- Cools the video processor of a small drone: 3 W, in air up to 40 °C.
- Datum: processor centre, on the underside of the circuit board; y runs aft. The processor hangs below the board, 14 × 14 × 1.3 mm.
- A 13 × 13 mm thermal pad goes between; it is 1 mm thick and works best squeezed to 0.75 mm.
- The board has four screw holes at x ±16, y ±23 mm. They take 1.7 mm screws driven from below, with heads 3.2 mm across.
- Sockets elsewhere on the board hang down 3 mm.
- Room: 39.5 mm wide, down to a floor 11.4 mm below the board, from a fan's rear face at y −32 to a sensor at y +29.
- The fan is 15 × 15 mm and blows aft.
- 3,000 a year.

The sink has to touch one chip, miss the sockets and use the fan's air. I die-cast it in A380, which gives fins, pad and posts in one shot.

A 1.4 mm plate, 38.4 × 52.4 mm, lies 3.4 mm below the board, clear of the 3 mm sockets. A raised square 1.35 mm high leaves exactly 0.75 mm over the processor for the squeezed pad. Four posts set that distance by resting on the board, so tightening the screws cannot crush the chip.

Seven fins run along the airflow, 6 mm deep at 3.6 mm pitch. They are 1.6 mm thick at the root and taper 2.5° a side to leave the die. They stop 11.6 mm from the centre line, so the screw heads, which begin at 14.4 mm, stay reachable. Fins and plate offer about 6,200 mm². At an assumed 25 W/m²K, 3 W warms them some 19 K above the air. The whole is 10.8 mm deep and clears the floor by 0.6 mm.

CAD program (build123d, mm):

```python
"""Heat sink. Die-cast finned plate under the main board.
The origin is the aircraft's: the brief's datum lies at (0, -28, 24.9); y runs aft and z up."""

import math
from build123d import *

PCB = 1.6
MAIN_BOARD, MAIN_BOARD_AT, MAIN_BOARD_HOLES = (39, 92), (0, -8.4, 26.5), [(16, -42.6), (16, 3.4), (16, 42)]
PROCESSOR, PROCESSOR_Y, THERMAL_PAD = (14, 1.3), -28, (1, 0.75)  # the pad: free and squeezed
SINK_GAP, SINK_T, FIN_H, FIN_PITCH = 3.4, 1.4, 6, 3.6
SUB = Mode.SUBTRACT
UP = (0, 0, 1)


def tan(degrees):
    return math.tan(math.radians(degrees))


def both(spots):
    """Each spot on the left, then its twin on the right."""
    return [(side * x, *rest) for x, *rest in spots for side in (1, -1)]


def steps(a, b, n):
    return [a + (b - a) * i / n for i in range(n + 1)]


def peg(at, way, d, length, draft=0):
    """A round boss or hole, d across at its start and narrower by its draft further on."""
    plane = Plane(at, z_dir=way)
    return Solid.make_cone(d / 2, d / 2 - length * tan(draft), length, plane) if draft else Solid.make_cylinder(d / 2, length, plane)


def pad(plane, w, h, r, length, draft=0):
    """A rounded rectangle that rises from the plane with draft; a negative length sinks it."""
    wires = []
    for z in (0, length):
        less = abs(z) * tan(draft)
        wire = Wire.make_rect(w - 2 * less, h - 2 * less)
        wires.append(plane.offset(z).location * (wire.fillet_2d(max(r - less, 0.1), wire.vertices()) if r else wire))
    return Solid.make_loft(wires, True) if draft else Solid.extrude(Face(wires[0]), plane.z_dir * length)


def level(x, y, z):
    return Plane((x, y, z), x_dir=(1, 0, 0), z_dir=UP)


def board_holes(at, holes):
    return [(x, at[1] + y, at[2]) for x, y in both(holes)]


MAIN_SCREWS = board_holes(MAIN_BOARD_AT, MAIN_BOARD_HOLES)
SINK_Z = MAIN_BOARD_AT[2] - PCB - SINK_GAP

front, rear = MAIN_SCREWS[0][1] - 3.2, MAIN_SCREWS[2][1] + 3.2
middle = (front + rear) / 2
with BuildPart() as sink:
    add(pad(level(0, middle, SINK_Z), MAIN_BOARD[0] - 0.6, rear - front, 3, -SINK_T, 3))
    for x in steps(-3 * FIN_PITCH, 3 * FIN_PITCH, 6):
        add(pad(level(x, middle, SINK_Z - SINK_T), 1.6, rear - front - 2, 0, -FIN_H, 2.5))
    add(pad(level(0, PROCESSOR_Y, SINK_Z), PROCESSOR[0] + 0.4, PROCESSOR[0] + 0.4, 1, SINK_GAP - PROCESSOR[1] - THERMAL_PAD[1], 5))
    add([peg((x, y, SINK_Z), UP, 5.2, SINK_GAP, 3) for x, y, z in MAIN_SCREWS[:4]])
    add([peg((x, y, SINK_Z - SINK_T), UP, 2.5, SINK_GAP + SINK_T, 2) for x, y, z in MAIN_SCREWS[:4]], mode=SUB)

result = sink.part
```
